- One of two upright cheeks that hold a small video camera in a drone's nose; 2,000 a year, left and right alike.
- Datum: the camera's tilt axis. The floor is 17.5 mm below it and the ceiling 17.5 mm above. Standoffs 35 mm long keep the two apart, and screws draw the ceiling down onto them.
- Floor slots, 2.8 mm wide and 3 mm deep: from 0.83 to 8.98 mm ahead of the axis, and from 11.83 to 19.98 mm behind it.
- Ceiling pocket: 7.95 x 2.8 mm, 1.3 mm deep, centred over the axis.
- An M2 screw on the axis clamps the camera through a soft spacer, and turns with it when the tilt is set.
- The camera's lead has to get out behind.
- Must stand by itself during assembly, and take knocks in a crash.

The slots call for a flat plate, so this is 2.5 mm phenolic laminate, routed, with 0.3 mm of play across its thickness.

Two foot tabs, each 8 mm long and 2.8 mm high, grip only at their outer ends, 29 mm apart and 0.05 mm tight in all. That holds the plate upright while the ceiling is still off. A 1 mm head tab enters the ceiling pocket without reaching its bottom. Small round reliefs beside each tab let the shoulders seat fully.

The shoulders are 35.1 mm apart, 0.1 mm more than the standoffs, so the ceiling screws clamp the plate and it cannot rattle.

The pivot hole is a plain 2.2 mm, in which the M2 screw can turn. The foot runs back 25 mm from the axis for a wide stance, with a triangular window for the camera's lead.

CAD program (CadQuery, mm):

```python
"""Camera plate. Lies flat: x runs back from the tilt axis, y up from the floor, so the axis is at (0, 17.5)."""

import cadquery as cq

BAY_H = 35
M2_CLEAR = 2.2
RELIEF_R = 1.2  # corner relief beside the tabs
CAMERA_PLATE_T = 2.5
TILT_H = BAY_H / 2
CAMERA_PLATE_H = BAY_H + 0.1  # the shoulders stand over the standoffs, so the nose screws clamp them
CAMERA_OUTLINE = [(25, 0, 0.5), (25, 9, 3), (14, 18, 5), (10, CAMERA_PLATE_H, 1), (-11, CAMERA_PLATE_H, 2), (-20, 25, 3), (-20, 14, 4), (-14, 0, 1)]  # side view
CAMERA_WINDOW = [(23.5, 4.5, 1.5), (9.5, 16.5, 1.5), (6.5, 4.5, 1.5)]  # for the camera's lead
TAB_L = 8
TAB_R = 0.5
FOOT_TABS, FOOT_TAB_H = (16, -5), 2.8
HEAD_TAB_H = 1


def rounded(profile, corners):
    """The closed profile as a plate, rounded at corners (x, y, radius)."""
    body = profile.close().extrude(CAMERA_PLATE_T)
    for x, y, radius in corners:
        corner = cq.selectors.NearestToPointSelector((x, y, CAMERA_PLATE_T / 2))
        body = body.edges("|Z").edges(corner).fillet(radius)
    return body


def add_tab(profile, y, edge, height):
    """Draw a tab and its two reliefs, counterclockwise round the plate."""
    s = 1 if edge == 0 else -1  # foot tabs run towards +x, the head tab towards -x
    half = s * TAB_L / 2
    r = s * RELIEF_R
    return (
        profile.lineTo(y - half - 2 * r, edge)
        .threePointArc((y - half - r, edge + r), (y - half, edge))
        .lineTo(y - half, edge - s * height)
        .lineTo(y + half, edge - s * height)
        .lineTo(y + half, edge)
        .threePointArc((y + half + r, edge + r), (y + half + 2 * r, edge))
    )


outline = cq.Workplane("XY").moveTo(*CAMERA_OUTLINE[0][:2])
for x, y, _ in CAMERA_OUTLINE[1:4]:
    outline = outline.lineTo(x, y)
outline = add_tab(outline, 0, CAMERA_PLATE_H, HEAD_TAB_H)
for x, y, _ in CAMERA_OUTLINE[4:]:
    outline = outline.lineTo(x, y)
for y in sorted(FOOT_TABS):
    outline = add_tab(outline, y, 0, FOOT_TAB_H)

tabs = [(y, -FOOT_TAB_H) for y in FOOT_TABS] + [(0, CAMERA_PLATE_H + HEAD_TAB_H)]
tab_corners = [(y + side * TAB_L / 2, end, TAB_R) for y, end in tabs for side in (-1, 1)]
window = cq.Workplane("XY").polyline([c[:2] for c in CAMERA_WINDOW])

plate = (
    rounded(outline, CAMERA_OUTLINE + tab_corners)
    .cut(rounded(window, CAMERA_WINDOW))
    .faces(">Z")
    .workplane(origin=(0, TILT_H, 0))
    .hole(M2_CLEAR)
)

result = plate
```
